One pushrod on one side is the usual linkage in a model wing. Design the horn for it; one goes with every micro servo, so 200,000 a year.

All positions are from the output axis. The output is a 20-tooth spline, 3.9 mm over tips and 3.5 mm at roots, which stands 2.7 mm above a fixed collar. A case boss at 5.75 mm radius ends 2.5 mm below the spline's tip, and the horn sweeps over it. The holding screw is 1.7 x 4 mm, head 3.0 mm, in a pilot 3.9 mm deep.

The user hooks in 0.9 mm wire and sets the throw by choosing a radius, in steps of about 2 mm from under 5 mm to at least 12 mm. Stall torque is 0.124 N m. Behind the axis the horn should stay within 4 mm, as the wing skin may be close. It works in damp air.

Five holes at a 2 mm pitch, from 4.4 to 12.4 mm, cover the range of throws. They lie on one tapered arm that grows straight out of the hub, so nothing reaches further than 2.85 mm behind the axis.

At stall the outer hole takes 0.124 / 0.0124 = 10 N. At the edge of the hub, 9.55 mm away, the arm is 5.2 mm wide and 1.3 mm thick, and sees about 16 MPa. Damp PA6 yields near 45 MPa, so the arm can taper to a 1.8 mm tip radius and save width where the load is small.

The arm lies at the hub's outer end, which lifts it 2.3 mm over the case's boss. The spline socket is 2.3 mm deep and 0.03 mm tight, with a lead-in to start it. It is an injection moulding, gated at the back of the hub, so that the melt runs out along the arm.

The part in CadQuery (millimetres):

```python
"""Single horn, drawn upside down: the output axis is the z axis, the outer face lies on z = 0, and +z points to the case."""

import math
import cadquery as cq

DRAFT = 0.5  # degrees
SPLINE_D = 3.9
SPLINE_ROOT_D = 3.5
SPLINE_TEETH = 20
ARM_T, HUB_D, HUB_H = 1.3, 5.7, 3.4
SOCKET_H, SOCKET_PRESS, SOCKET_LEAD_IN = 2.3, 0.03, 0.5  # a horn is pushed onto the spline, and has no play
HORN_HOLE_D, HORN_HEAD_D, HORN_HEAD_H = 1.9, 3.4, 0.5  # seat of the horn screw
LINK_D, LINK_PITCH = 1, 2
SINGLE_REACH, SINGLE_TIP_R = 12.4, 1.8


def polar(radius, angle):
    return radius * math.cos(math.radians(angle)), radius * math.sin(math.radians(angle))


def lean(depth):
    """How far a drafted face leans over a depth."""
    return depth * math.tan(math.radians(DRAFT))


def cone(r0, r1, z0, z1):
    """A cone on the output axis, with radius r0 at z0 and r1 at z1."""
    return (
        cq.Workplane("XZ")
        .polyline([(0, z0), (r0, z0), (r1, z1), (0, z1)])
        .close()
        .revolve(360, (0, 0, 0), (0, 1, 0))
    )


def spline_outline(press):
    """The serration of the output shaft; with a press, that of a horn's socket."""
    step = 360 / SPLINE_TEETH
    corners = [(SPLINE_ROOT_D, -0.4), (SPLINE_D, -0.12), (SPLINE_D, 0.12), (SPLINE_ROOT_D, 0.4)]
    return [polar((d - press) / 2, (k + at) * step) for k in range(SPLINE_TEETH) for d, at in corners]


def arm_outline(root_r, tip_r, reach):
    """Tapered arm with round ends."""
    slant = math.degrees(math.acos((root_r - tip_r) / reach))
    (x0, y0), (x1, y1) = polar(root_r, slant), polar(tip_r, slant)
    return (
        cq.Workplane("XY")
        .moveTo(x0, -y0)
        .lineTo(reach + x1, -y1)
        .threePointArc((reach + tip_r, 0), (reach + x1, y1))
        .lineTo(x0, y0)
        .threePointArc((-root_r, 0), (x0, -y0))
        .close()
    )


# Places of the linkage holes, from the tip inward
links = [(SINGLE_REACH - k * LINK_PITCH, 0) for k in range(5)]

hub = cone(HUB_D / 2, HUB_D / 2 - 2 * lean(HUB_H - ARM_T), ARM_T, HUB_H)
socket = (
    cq.Workplane("XY", origin=(0, 0, HUB_H))
    .polyline(spline_outline(SOCKET_PRESS))
    .close()
    .extrude(-SOCKET_H)
)
# The lead-in of the socket
mouth = cone(
    SPLINE_ROOT_D / 2 - SOCKET_LEAD_IN,
    SPLINE_ROOT_D / 2 + SOCKET_LEAD_IN,
    HUB_H - 2 * SOCKET_LEAD_IN,
    HUB_H,
)

result = (
    arm_outline(HUB_D / 2, SINGLE_TIP_R, SINGLE_REACH)
    .extrude(ARM_T)
    .union(hub)
    .cut(socket)
    .cut(mouth)
    .cut(cq.Workplane("XY").circle(HORN_HOLE_D / 2).extrude(HUB_H))
    .cut(cq.Workplane("XY").circle(HORN_HEAD_D / 2).extrude(HORN_HEAD_H))
    .cut(cq.Workplane("XY").pushPoints(links).circle(LINK_D / 2).extrude(ARM_T))
)
```
